Behind the knob of a motorcycle's turn switch, a flat lever swings 17 degrees each way and can be pushed in 4 mm to cancel. Distances are from the axis of its 4 mm post, positive toward the knob. The lever lies in a space 4.0 mm high, between a ledge and a 1.2 mm cover. Solid cheeks from 2 to 7 mm limit the swing: their faces stand 5.75 mm off the centre line at the post and open at 17 degrees. At −9 mm the tail must do three jobs. It drives a carrier below the ledge through a hole made for a 3 mm pin, between 0.2 and 4.3 mm below the ledge; it rests as a 3 mm round nose in a sprung V; and when pushed it is guided by a 2.6 mm slot in the cover, which starts at −9.6 mm and ends at −13.8 mm. Toward the post the slot opens into a window that leaves room for the swing, 9.2 mm wide at −8.9 mm and 7 mm wide at its end at −5.4 mm. The knob's socket, 5.1 mm wide and 3.8 mm high, begins at 15.2 mm, ends at 20.9 mm and is cross-pinned at 18 mm with a 2 mm pin. A rider may press down on the knob with 50 N, 20.7 mm out. Yearly quantity: 200,000.

The 50 N on the knob decides the material: PA6-GF30, moulded in one piece with its pin and key. The lever is 3.7 mm thick in the 4.0 mm space. Over the edge of the ledge, 7 mm out, the push bends it with 50 x 13.7 = 685 N·mm. Even if all of that fell on the 6.9 mm of width left beside the post's slot, the stress would be 685 / (6.9 x 3.7² / 6) = 44 MPa, which glass-filled nylon bears.

The body is 11 mm wide, so its sides lie flat on the cheeks at 17 degrees. The slot is 8 mm long for the 4 mm post, which gives the 4 mm push and stops it at both ends.

The tail ends in a 3 mm round nose for the V. A pin under it is 2.9 mm long, of which about 2.5 mm stand in the carrier. On top, a key 2.4 mm wide enters the cover's slot as soon as the push begins. Toward the knob the body narrows to a 5 mm stem with the cross hole.

The model, in FreeCAD:

```python
"""Turn lever."""

import math

import FreeCAD as App
import Part
from FreeCAD import Vector

RIB_DRAFT = 0.6
PIN_D = 2
GRIP = 0.02  # the knob's cross pin is drawn plain; its knurl stands 0.2 over the diameter and bites by that much more
SHEET = 1.2  # cover
KNOB_X = 15.2
PUSH = 4
POST_D = 4
CAM_PIN_D = 3
CAM_PIN_L = 2.9
CAM_R = 9
KEY_X, KEY_L, KEY_W = -9.4, 3, 2.4  # on the lever's tail: it swings in the cover's window, and is guided by its slot when pushed
LEVER_W = 11
LEVER_T = 3.7
STEM_W = 5
STEM_END = 20.7
KNOB_PIN_X = 18
CASE_REAR = 7

X, Z = Vector(1, 0, 0), Vector(0, 0, 1)
half_t = LEVER_T / 2
draft = half_t * math.tan(math.radians(RIB_DRAFT))


def inset(points, d):
    """Move the sides of a counterclockwise polygon inwards by d."""
    moved = []
    for i, p in enumerate(points):
        before = Z.cross(p - points[i - 1]).normalize()
        after = Z.cross(points[(i + 1) % len(points)] - p).normalize()
        moved.append(p + (before + after) * (d / (1 + before.dot(after))))
    return moved


def polygon_face(points):
    return Part.Face(Part.makePolygon(points + points[:1]))


side = [(-CAM_R + 0.4, 1.4), (-1, LEVER_W / 2), (CASE_REAR + 1, LEVER_W / 2), (KNOB_X, STEM_W / 2), (STEM_END, STEM_W / 2)]
middle = [Vector(x, -y, 0) for x, y in side] + [Vector(x, y, 0) for x, y in side[::-1]]
faces = []
for z in (-half_t, half_t):
    outer = [p + Z * z for p in inset(middle, draft)]
    faces.append(polygon_face(outer))
    for i in range(len(middle)):
        faces.append(polygon_face([middle[i - 1], middle[i], outer[i], outer[i - 1]]))
lever = Part.Solid(Part.Shell(faces))

cam_axis = Vector(-CAM_R, 0, 0)
tail = Part.makeCone(CAM_PIN_D / 2, CAM_PIN_D / 2 - draft, half_t, cam_axis, Z).fuse(
    Part.makeCone(CAM_PIN_D / 2, CAM_PIN_D / 2 - draft, half_t, cam_axis, -Z)
)
cam_pin = Part.makeCylinder((CAM_PIN_D - 0.06) / 2, CAM_PIN_L, Vector(-CAM_R, 0, -half_t), -Z)

key = Part.makeBox(KEY_L, KEY_W, SHEET + 0.1, Vector(KEY_X, -KEY_W / 2, half_t))
upright = [e for e in key.Edges if abs(e.tangentAt(e.FirstParameter).z) > 0.99]
key = key.makeFillet(0.4, upright)

# half of the slot, one straight side and one round end, then the same turned about the slot's centre
slot_r = (POST_D + 0.1) / 2
slot_straight = POST_D + PUSH - 2 * slot_r
end_x = PUSH / 2 + slot_straight / 2
section = polygon_face([
    Vector(end_x, 0, -half_t),
    Vector(end_x, -slot_r - draft, -half_t),
    Vector(end_x, -slot_r, 0),
    Vector(end_x, -slot_r - draft, half_t),
    Vector(end_x, 0, half_t),
])
slot_half = section.extrude(X * -slot_straight).fuse(section.revolve(Vector(end_x, 0, 0), Z, 180))
slot = slot_half.fuse(slot_half.rotated(Vector(PUSH / 2, 0, 0), Z, 180)).removeSplitter()

knob_pin_hole = Part.makeCylinder((PIN_D - GRIP) / 2, 2 * LEVER_T, Vector(KNOB_PIN_X, 0, -LEVER_T))

result = lever.fuse(tail).fuse(cam_pin).fuse(key).cut(slot).cut(knob_pin_hole).removeSplitter()
Part.show(result)
```
